- Front half of the upper body cover of an indoor floor cleaning robot; 1,500 a year.
- Datum: floor, mid-plane, and the vertical seam where the rear half begins. "Forward" is from the seam.
- Lower edge meets the neck 213 mm up: 452 wide, 292 forward. Upper edge meets the lid: 444 wide, 275 forward at 540 up, rising 15 in 100 toward the seam.
- Tanks inside reach 209 from the mid-plane and 215 forward.
- Fixing points: a steel upright with its face 257 forward, at 52 either side, 395 and 475 up; a post on each side, 9 forward, 285 and 540 up, where its outer face is 229.5 and 223.1 from the mid-plane.
- It seats a laser window of 86 × 9 at 510 up and a camera trim disc of 40 diameter at 449 up, with a camera barrel of 14 behind it. A sensor neck of 8.8 passes each side, 61 forward, 480 up.
- Hands, knocks and splashes; the closed lid rests on the upper edge, and there is no other weight to carry.

The shell is large, doubly curved and carries seats and bosses, so at 1,500 a year I mould it in ABS with a 3 mm wall. It leaves the mould forward, and its sides lean 0.7° toward the seam for that.

Four long bosses reach back to the upright. Their 3.4 mm pilots take thread-forming screws from inside, so the front shows no heads. The posts get countersunk M3 screws beside the seam.

The laser window lies in a recess 0.2 mm larger all round, on a ledge of 1.3 mm. It sits at the top of a shallow scoop. The trim disc sits 1.8 mm deep on a thickened pad, and the sprue enters there, because the 16 mm camera hole is drilled through it afterwards. The two 9 mm side holes and the four countersunk ones lie across the mould's opening direction, so they are drilled too, which saves slides.

The model, in CadQuery:

```python
"""Front shell. z is up from the floor and x is from the mid-plane; forward is -y, and the seam lies at y = 35."""

import math
import cadquery as cq

WALL = 3  # of the large covers
SUNK = (3.4, 6.8)  # hole and countersink for ISO 10642
NECK_TOP = 213
SEAM_Y = 35
LEAN = 0.012  # draft of the side walls toward the seam
BODY_RINGS = [  # half width, front, z, rise and the two powers of the oval
    (226, 292, NECK_TOP + 0.5, 0, 2.75, 3.8),
    (234, 297, 246, 0, 2.6, 4.35),
    (227, 287, 522, 0.15, 2.5, 2.9),
    (222, 275, 540, 0.15, 2.55, 2.9),
]
LASER_SLOT = (86, 9, 510)  # width, height, z
SCOOP_Z, SCOOP_DEEP = (487, 517), 3
DISC_D, DISC_Z = 40, 449
POD_Z = 480
POD_HOLE_Y = -26
SHELL_SCREWS = [(s * 52, z) for s in (-1, 1) for z in (395, 475)]  # within a hand's reach of the open lid
FRONT_WEB = -222
SIDE_POST = ((229.8, 272), (222.8, 554))
SEAM_SCREWS, SEAM_PITCH = ((285, 3.3), (540, 3.8)), 18  # z, and the head's height over the post
X = cq.Vector(1, 0, 0)
Y = cq.Vector(0, 1, 0)


def rod(d, at, way, length, draft=0):
    """A cylinder from a point along a way; with draft it narrows."""
    if draft:
        end = d / 2 - length * math.tan(math.radians(draft))
        return cq.Solid.makeCone(d / 2, end, length, cq.Vector(*at), way)
    return cq.Solid.makeCylinder(d / 2, length, cq.Vector(*at), way)


def quarter(a, b, p, q, count=12):
    """Evenly spaced points of a quarter oval from (a, 0) to (0, b), and their step."""
    fine = []
    for k in range(301):
        u = math.cos(k * math.pi / 600) ** (2 / p) * (k < 300)
        v = math.sin(k * math.pi / 600) ** (2 / q)
        fine.append(cq.Vector((a - LEAN * b * v) * u, b * v, 0))
    run = [0]
    for m, n in zip(fine, fine[1:]):
        run.append(run[-1] + (n - m).Length)
    points = [fine[0]]
    for k in range(1, count):
        s = run[-1] * k / count
        i = max(j for j in range(300) if run[j] <= s)
        points.append(fine[i] + (fine[i + 1] - fine[i]) * ((s - run[i]) / (run[i + 1] - run[i])))
    return [*points, fine[-1]], run[-1] / count


def body_ring(ring, inset=0):
    """The front half of a ring of the grey body, closed along the seam."""
    half, front, z, rise, p, q = ring

    def place(u, v):
        return cq.Vector(u, SEAM_Y + v, z + rise * (v + front))

    points, step = quarter(half - inset, front - inset, p, q)
    through = [place(-v.x, -v.y) for v in points] + [place(v.x, -v.y) for v in points[-2::-1]]
    tangents = [(place(u, v) - place(0, 0)) * step for u, v in ((LEAN, -1), (LEAN, 1))]
    oval = cq.Edge.makeSpline(through, tangents, parameters=list(range(len(through))), scale=False)
    return cq.Wire.assembleEdges([oval, cq.Edge.makeLine(through[-1], through[0])])


def body_half(inset=0):
    rings = [body_ring(ring, inset * k) for ring, k in zip(BODY_RINGS, (1.03, 1.03, 1.1, 1.25))]
    return cq.Workplane(obj=cq.Solid.makeLoft(rings, True))


def body_front(z):
    """The y of the body's nose at a height between its two creases."""
    (_, low, low_z, *_), (_, high, high_z, *_) = BODY_RINGS[1:3]
    return SEAM_Y - low + (low - high) * (z - low_z) / (high_z - low_z)


def scoop_shape(back=0):
    """The hollow round the laser's slot, deepest at its top."""
    low, high = SCOOP_Z[0] - back, SCOOP_Z[1] + back
    top_y, w = body_front(high) + SCOOP_DEEP + back + 1.5, LASER_SLOT[0] / 2 + back

    def edge(g):
        bottom, top = w + 7 + g, w + 2 + g
        corners = [(bottom, low - g), (top, high + g), (-top, high + g), (-bottom, low - g)]
        return (
            cq.Sketch()
            .polygon([*corners, corners[0]])
            .vertices("<Y").fillet(5)
            .reset()
            .vertices(">Y").fillet(7)
            .reset()
        )

    wedge = (
        cq.Workplane("YZ")
        .polyline([
            (top_y, high + 9),
            (top_y, high - 12),
            (body_front(low) + back, low),
            (body_front(low) - 20, low - 9),
            (body_front(low) - 20, high + 9),
        ])
        .close()
        .extrude(80, both=True)
    )
    return (
        cq.Workplane("XZ", origin=(0, top_y + 1, 0))
        .placeSketch(edge(-1), edge(6).moved(cq.Location(cq.Vector(0, 0, 14))))
        .loft(ruled=True)
        .intersect(wedge)
    )


def laser_slot_shape(grow, y0, y1):
    w, h, z = LASER_SLOT
    return cq.Workplane("XZ", origin=(0, y1, z)).slot2D(w + 2 * grow, h + 2 * grow).extrude(y1 - y0)


SCOOP_Y = body_front(SCOOP_Z[1]) + SCOOP_DEEP + 1.5
DISC_Y = body_front(DISC_Z) + 1.8
POST_UP = cq.Vector(SIDE_POST[1][0] - SIDE_POST[0][0], 0, SIDE_POST[1][1] - SIDE_POST[0][1]).normalized()
POST_OUT = Y.cross(POST_UP)


def on_post(z, out=0, y=0):
    """A point off the outer face of the right side post."""
    x0, z0 = SIDE_POST[0]
    return cq.Vector(x0, y, z0) + POST_UP * ((z - z0) / POST_UP.z) + POST_OUT * out


def seam_hole(z, height):
    """The countersunk hole of a screw that holds the shell to the right side post."""
    d, head = SUNK
    at = on_post(z, height + 1, SEAM_Y - SEAM_PITCH / 2)
    return (
        cq.Workplane(cq.Plane(origin=at, xDir=Y, normal=POST_UP * -1))
        .polyline([(0, 0), (head / 2 + 1, 0), (d / 2, (d - head) / 2 - 1), (d / 2, -7), (0, -7)])
        .close()
        .revolve(360, (0, 0, 0), (0, 1, 0))
    )


def front_shell_moulding():
    room = body_half(WALL).cut(scoop_shape(WALL))
    room = room.cut(cq.Workplane(obj=rod(DISC_D + 8, (0, DISC_Y - 6, DISC_Z), Y, 8.5, 10)))
    for x, z in SHELL_SCREWS:
        y = body_front(z) + 2.5
        room = room.cut(cq.Workplane(obj=rod(8.4, (x, y, z), Y, FRONT_WEB - y, 0.5)))

    shell = (
        body_half()
        .cut(room)
        .cut(scoop_shape())
        .cut(laser_slot_shape(0.2, SCOOP_Y - 9, SCOOP_Y + 1.5))
        .cut(laser_slot_shape(-1.3, SCOOP_Y, SCOOP_Y + 9))
        .cut(cq.Workplane(obj=rod(DISC_D + 0.4, (0, DISC_Y, DISC_Z), Y * -1, 6)))
    )
    for x, z in SHELL_SCREWS:  # pilots of the thread-forming screws
        pilot = rod(3.4, (x, FRONT_WEB, z), Y * -1, FRONT_WEB - body_front(z) - 4.6, 0.5)
        shell = shell.cut(cq.Workplane(obj=pilot))
    return shell


shell = (
    front_shell_moulding()
    .cut(cq.Workplane(obj=rod(9, (-260, POD_HOLE_Y, POD_Z), X, 520)))
    .cut(cq.Workplane(obj=rod(16, (0, DISC_Y - 1, DISC_Z), Y, 8)))
)
for z, height in SEAM_SCREWS:
    hole = seam_hole(z, height)
    shell = shell.cut(hole).cut(hole.mirror("YZ"))

result = shell
```
